The pallet truck's plastic front cover is held by one M8 button-head screw low on each flank. The screw's head is 14 mm across, and it goes into a tapped steel tab that lies against the back of the cover.

The cover is 3.4 mm thick there and has a 13 mm hole. We want the screw fully tight on the tab, so that it can't shake loose. The plastic must not be crushed, and it must stay free to creep a few tenths of a millimetre as it warms. Please design the piece that goes between screw, cover and tab. It is visible from outside and used indoors. We need 600 a year.

A tight screw and a loose cover need two separate load paths, so this is a steel sleeve that stands on the tab and takes the whole squeeze. Its neck is 3.6 long through a 3.4 cover, which leaves the plastic 0.2 of play under the flange.

The neck is 12.2 across in the 13 hole, so the cover can shift 0.4 each way. The flange is 17 across and 1 thick. Even with the cover pushed fully aside it still overlaps the hole's edge by 1.6. The bore is 8.5 for the M8 screw.

The 14 mm head reaches past the neck's outside, so it presses the flange straight down into a wall 1.85 thick and doesn't bend it. All of this is round, so it is turned from free-cutting bar. It is blackened because it shows.

The model, in OpenSCAD:

```openscad
// Cover sleeve.

$fn = 96;

COVER_T = 3.4;
SLEEVE_HOLE = 13;
SLEEVE_PLAY = 0.2;
SLEEVE_FLANGE = 1;

bore_r = 4.25;
flange_r = 8.5;
chamfer = 0.3;

grip = COVER_T;

r = SLEEVE_HOLE / 2 - 0.4;
neck = grip + SLEEVE_PLAY;
top = neck + SLEEVE_FLANGE;

// Half of a round piece as (radius, z)
rotate_extrude()
    polygon([
        [bore_r, 0],
        [r - chamfer, 0],
        [r, chamfer],
        [r, neck],
        [flange_r, neck],
        [flange_r, top - chamfer],
        [flange_r - chamfer, top],
        [bore_r, top]
    ]);
```
